Three spur gears in line carry the tool drive along the side of a robot's hand; this is the first, on a 15 mm cross shaft. It seats at z = 0 on a spacer 20 mm across. The shaft ends at z = 15.5 with an M6 thread for a screw and a 17 mm washer, and has a 5 mm wide key, 14 long and 2 mm proud. Around the shaft stands a fixed trunnion, bored to 32, whose end reaches z = 2; screw heads on a 53 circle reach z = 1. The next gear has 28 teeth of module 1.5, 51 mm away, from z = 4 to 16. A cover lies at z = 24.8. Torque peaks at 14 N·m and speed at 2,625 rpm, both ways. 300 a year, running in grease.

Centre distance and mate give 40 teeth, 63 mm over the tips. That disc covers the trunnion and its screws, so it can't start at the seat. A hub 24 across and 4 long reaches into the trunnion's 32 mm bore and holds the teeth 2 mm off its end and 3 off the screw heads.

The whole gear is 16 long, half a millimetre more than the shaft, so the end washer clamps the gear and not the shaft's end. No set screw is needed. But the bore's chamfer opens it to 16 mm, so a 17 mm washer would bear on a rim only 0.5 mm wide, and on 0.3 at one side when it sits 0.2 off centre on its screw. That is too little to clamp on, so the cross shaft's designer is asked for a hardened washer 20 across and 3 thick, with a 6.4 hole, which bears on 2 mm, and on 1.8 when off centre. The gear's flat end has room for it. The next gear's washer stays at 17, for it may touch only the inner ring of that gear's bearing.

Tooth force is 14/0.030 = 470 N. On 12 mm of face at module 1.5, that bends the teeth with about 65 MPa, low for case-hardened 16MnCr5. The keyway is broached right through before hobbing, and the bore is ground after hardening.

CAD program (build123d, mm):

```python
"""Upper gear."""

import math
from typing import NamedTuple
from build123d import *

HERE = Pos(0, 0, 0)
LEAD_IN, LEAD_SLOPE = 0.5, 0.4  # the corners' chamfer, and the slope of long tapers, of which this gear has none


def up(z):
    return Pos(0, 0, z)


def polar(r, angle):
    return r * math.cos(math.radians(angle)), r * math.sin(math.radians(angle))


def corners(x, y):
    return (x, y), (-x, y), (-x, -y), (x, -y)


BACKLASH = 0.1  # the flanks stay as hobbed and hardened, for the shop has no gear grinder


class Gear(NamedTuple):
    module: float
    teeth: int
    z0: float
    z1: float
    backlash: float = BACKLASH

    @property
    def tip(self):
        return round(self.module * (self.teeth + 2), 1)

    @property
    def hub_bore(self):
        """Over the teeth of a hub that slides on it as a spline."""
        return round(self.module * (self.teeth - 1), 1)

    def centres(self, mate):
        return self.module * (self.teeth + mate.teeth) / 2


UPPER_GEAR, IDLER_GEAR, LOWER_GEAR = (Gear(1.5, teeth, 4, 16) for teeth in (40, 28, 24))


def outline(points, plane=Plane.XY):
    """A closed sketch through corners (x, y) or (x, y, radius)."""
    area = sum(a[0] * b[1] - a[1] * b[0] for a, b in zip(points, [*points[1:], points[0]]))
    with BuildSketch(plane) as s:
        Polygon(*[p[:2] for p in (points if area > 0 else points[::-1])], align=None)
        for x, y, r in (p for p in points if len(p) == 3):
            fillet(s.vertices().sort_by_distance((x, y, 0))[0], r)
    return s.sketch


def oblong(x, y, r=0):
    return outline([(*p, r) if r else p for p in corners(x / 2, y / 2)])


def pad(sketch, z0, z1, at=HERE, taper=0, mode=Mode.ADD):
    extrude(at * up(z0) * sketch, z1 - z0, taper=taper, mode=mode)


def pocket(sketch, z0, z1, at=HERE):
    pad(sketch, z0, z1, at, mode=Mode.SUBTRACT)


def spin(profile, at=HERE, mode=Mode.ADD, arc=360):
    """Revolves corners (radius, z) about the z axis of at."""
    revolve(at * outline(profile, Plane.XZ), Axis(at), arc, mode=mode)


class Turned(NamedTuple):
    """Steps (diameter, z at which it ends) from start on, outside and in the bore; every outer corner is chamfered."""
    start: float
    outside: tuple
    bore: tuple = ()
    edge: float = LEAD_IN
    lead: tuple = ()  # a long taper in place of a chamfer: step, 0 at its start or 1 at its end, length
    mouth: float = 0  # another chamfer at the bore's start

    def side(self, steps, sign):
        points, z = [], self.start
        for k, (d, end) in enumerate(steps):
            edge = self.edge if sign > 0 or d > 14.5 else 0  # small bores are only deburred
            before, after = (min(edge, max(0, sign * (d - steps[n][0]) / 4)) if 0 <= n < len(steps) else edge for n in (k - 1, k + 1))
            cuts = [(before, before), (after, after)]
            if sign > 0 and self.lead[:1] == (k,):
                cuts[self.lead[1]] = LEAD_SLOPE * self.lead[2], self.lead[2]
            if sign < 0 and k == 0 and self.mouth:
                cuts[0] = self.mouth, self.mouth
            points += [(d / 2 - sign * cuts[0][0], z), (d / 2, z + cuts[0][1])] if d and before else [(d / 2, z)]
            points += [(d / 2, end - cuts[1][1]), (d / 2 - sign * cuts[1][0], end)] if d and after else [(d / 2, end)]
            z = end
        return points

    @property
    def end(self):
        return self.outside[-1][1]

    def profile(self):
        return self.side(self.outside, 1) + self.side(self.bore or ((0, self.end),), -1)[::-1]


CORE_SHAFT = 15
CORE_KEY = (5, 5, 3, 14)
UPPER_BLANK, LOWER_BLANK = (Turned(0, ((24, g.z0), (g.tip, g.z1)), ((CORE_SHAFT + 0.02, g.z1),)) for g in (UPPER_GEAR, LOWER_GEAR))


def half_gap(module, teeth, r, backlash=BACKLASH):
    """Half the angle of an involute tooth gap at radius r, in degrees."""
    def involute(a):
        return math.tan(a) - a
    pitch, pressure = module * teeth / 2, math.radians(20)
    roll = math.acos(min(1, pitch * math.cos(pressure) / r))
    return math.degrees((math.pi * module / 2 + backlash) / (2 * pitch) - involute(pressure) + involute(roll))


def tooth_gaps(g):
    """A tooth stands on +x."""
    pitch = g.module * g.teeth / 2
    root, tip = pitch - 1.25 * g.module, pitch + 1.2 * g.module
    low = max(root, pitch * math.cos(math.radians(20)))
    left, right = ([polar(r, side * half_gap(g.module, g.teeth, r, g.backlash)) for r in (root, low, pitch, tip)] for side in (1, -1))
    with BuildSketch() as gap:
        with BuildLine():
            ThreePointArc(*left[1:])
            ThreePointArc(*right[1:])
            Line(left[3], right[3])
            Polyline(*([left[1], left[0], right[0], right[1]] if low > root else [left[0], right[0]]))
        make_face()
    with BuildSketch() as s:
        with PolarLocations(0, g.teeth, 180 / g.teeth):
            add(gap.sketch)
    return s.sketch


def keyway_top(bore, key):
    return round(bore / 2 + key[1] - key[2] + 0.3, 1)


def keyway(bore, key, z0, z1):
    top = keyway_top(bore, key)
    pocket(oblong(top, key[0]), z0, z1, Pos(top / 2, 0))


def gear_wheel(blank, gear):
    spin(blank.profile())
    pocket(tooth_gaps(gear), gear.z0, gear.z1)


with BuildPart() as p:
    gear_wheel(UPPER_BLANK, UPPER_GEAR)
    keyway(CORE_SHAFT, CORE_KEY, 0, UPPER_BLANK.end)

result = p.part
```
